The soft PTFE tip of a syringe plunger needs a firm backing, and the O-ring inside it must stay in place. This part does both. Heights are from the shoulder of the plunger rod.

- Rod: 5 mm below the shoulder, at most 4.2 mm above it. The part slides on from above.
- Tip: back face at 2.5 mm. From there a ring-shaped groove, 7.8 mm inside and 12.8 mm outside, runs 9.5 mm up into it.
- The O-ring, 3 mm cord, sits at the groove's closed end and needs 4 mm of length.
- The tip's inner boss swells by up to 0.15 mm a side as it snaps onto the rod.
- Glass bore: 14.6 mm; no metal may touch it.
- Push from the tip, with its friction: 150 N with a blocked line.
- Acid media and bleach may creep past the tip.
- 1,200 a year.

Two tasks give two diameters. A plate 2.5 mm thick and 13.5 mm across supports the tip's back, 0.55 mm clear of the glass. A sleeve on it reaches 5.5 mm into the tip's groove and leaves the 4 mm that the O-ring needs.

The sleeve is 12.5 mm outside, so it slips inside the tip's thin skirt with 0.15 mm a side. Its 8.2 mm bore leaves 0.2 mm round the boss, more than the boss swells during snapping.

A 4.3 mm hole passes the rod's upper end and still rests on the 5 mm shoulder. That contact is narrow, 5.1 mm², and carries 150/5.1 = 29 MPa. This is easy for 316 stainless steel, which is chosen for the acid and bleach.

The piece is turned from bar. Sleeve and hole are cut in one chucking to run true, then the back is faced.

The part in build123d (millimetres):

```python
"""Plunger disc. Backs the soft tip and keeps its O-ring under the front land."""

from build123d import *

BARB_D = 4.2
TIP_LANDS = (3, 7.5)
TIP_BOSS_D = 7.8
TIP_SKIRT_D = 12.8
TIP_RING_ROOM = 4
TIP_GROOVE_DEPTH = TIP_LANDS[1] + TIP_RING_ROOM / 2
DISC_D, DISC_T, DISC_HOLE = 13.5, 2.5, BARB_D + 0.1
FOLLOWER_D, FOLLOWER_BORE, FOLLOWER_L = TIP_SKIRT_D - 0.3, TIP_BOSS_D + 0.4, TIP_GROOVE_DEPTH - TIP_RING_ROOM  # the boss has room to swell over the barbs
UNDER = (Align.CENTER, Align.CENTER, Align.MAX)


def drilled(d, depth):
    Cylinder(d / 2, depth, align=UNDER, mode=Mode.SUBTRACT)


def half_section(corners):
    """The sketch of a turned piece, from its (radius, z) corners."""
    with BuildSketch(Plane.XZ) as section:
        Polygon(*corners, align=None)
    return section.sketch


DISC_TOP = DISC_T + FOLLOWER_L


def disc_profile():
    rim, follower = DISC_D / 2, FOLLOWER_D / 2
    return [(rim - 0.2, 0), (rim, 0.2), (rim, DISC_T), (follower, DISC_T), (follower, DISC_TOP - 0.3), (follower - 0.3, DISC_TOP)]


with BuildPart() as disc:
    revolve(half_section([(0, 0), *disc_profile(), (0, DISC_TOP)]), Axis.Z)
    with Locations((0, 0, DISC_TOP)):
        drilled(FOLLOWER_BORE, FOLLOWER_L)
        drilled(DISC_HOLE, DISC_TOP)

result = disc.part
```
